Please design the wheel of a gripper's middle gear stage, 400 a year at one per gripper. It sits on a steel hub 7.53 mm in diameter with a 4.5 mm bore, against a shoulder that we call z 0, and must pass up to 0.91 N m to that hub without slipping. A pinion with 21 teeth of module 0.5 drives it from an axis 21.25 mm away; its teeth span z 0 to 4.5. Another wheel turns just above, from z 4.5, and so does the motor's pinion, from z 4.35 on an axis 11.6 mm from this wheel's. On the output axis, 24.3 mm away, a nut turns whose corners reach a radius of 7.5 mm, at the same height as this wheel. It runs at up to 345 rpm, in both directions, in grease and a closed room. Low mass is welcome, since the gripper hangs on a robot arm.

The pinion and the centre distance call for 64 teeth. Over the tips the wheel measures 33 mm, so it passes the nut's corners with 0.3 mm to spare. That is small, but both turn on fixed axes.

At 0.91 N m the teeth carry 0.91 / 0.016 = 57 N. The wheel is 16MnCr5, turned, drilled, hobbed and case-hardened, with its bore ground to 7.5 mm. The 0.03 mm of interference with the hub carries the torque. A lead-in at each end of the bore starts the press straight.

A width of 3.5 mm keeps the whole face within the pinion's 4.5 mm and leaves 1 mm under the next wheel and 0.85 mm under the motor's pinion. Five 6.5 mm holes on a radius of 9.7 mm lighten the web. They leave a ring of 2.7 mm round the bore to hold the press fit, and a rim of 2.4 mm under the teeth.

The part in CadQuery (millimetres):

```python
"""Second wheel."""

import math
import cadquery as cq

LEAD = 0.3  # lead-in of bores and shaft ends
SECOND_WHEEL = (0.5, 64)
PRESSURE_ANGLE = 20
BACKLASH = 0.03
HUB_D = 7.5
SECOND_WHEEL_W = 3.5
WHEEL_HOLES, WHEEL_HOLE_D, WHEEL_HOLE_R = 5, 6.5, 9.7  # lightening


def polar(radius, angle):
    return radius * math.cos(math.radians(angle)), radius * math.sin(math.radians(angle))


def tip_d(gear):
    return gear[0] * (gear[1] + 2)


def gear_outline(gear):
    """Involute teeth, the first one on +x."""
    module, teeth = gear
    pitch = module * teeth / 2
    base, root, tip = pitch * math.cos(math.radians(PRESSURE_ANGLE)), pitch - 1.25 * module, pitch + module
    involute = lambda r: math.tan(a := math.acos(min(base / r, 1))) - a
    half = lambda r: math.degrees((math.pi * module / 2 - BACKLASH) / (2 * pitch) + involute(pitch) - involute(r))
    radii = [root + (tip - root) * (k / 4) ** 1.5 for k in range(5)]
    step = 360 / teeth
    outline = cq.Workplane("XY").moveTo(*polar(root, -half(root)))
    for k in range(teeth):
        at = 360 * k / teeth
        outline = (
            outline
            .spline([polar(r, at - half(r)) for r in radii[1:]], includeCurrent=True)
            .threePointArc(polar(tip, at), polar(tip, at + half(tip)))
            .spline([polar(r, at + half(r)) for r in radii[-2::-1]], includeCurrent=True)
            .threePointArc(polar(root, at + step / 2), polar(root, at + step - half(root)))
        )
    return outline.close()


# A turned blank, which stands a hair over the tips
blank = (
    cq.Workplane("XY")
    .circle(tip_d(SECOND_WHEEL) / 2 + 0.01)
    .circle(HUB_D / 2)
    .extrude(SECOND_WHEEL_W)
    .edges("%CIRCLE")
    .chamfer(LEAD)
)

holes = (
    cq.Workplane("XY")
    .polarArray(WHEEL_HOLE_R, 0, 360, WHEEL_HOLES)
    .circle(WHEEL_HOLE_D / 2)
    .extrude(SECOND_WHEEL_W)
)

wheel = gear_outline(SECOND_WHEEL).extrude(SECOND_WHEEL_W).intersect(blank).cut(holes)

result = wheel
```
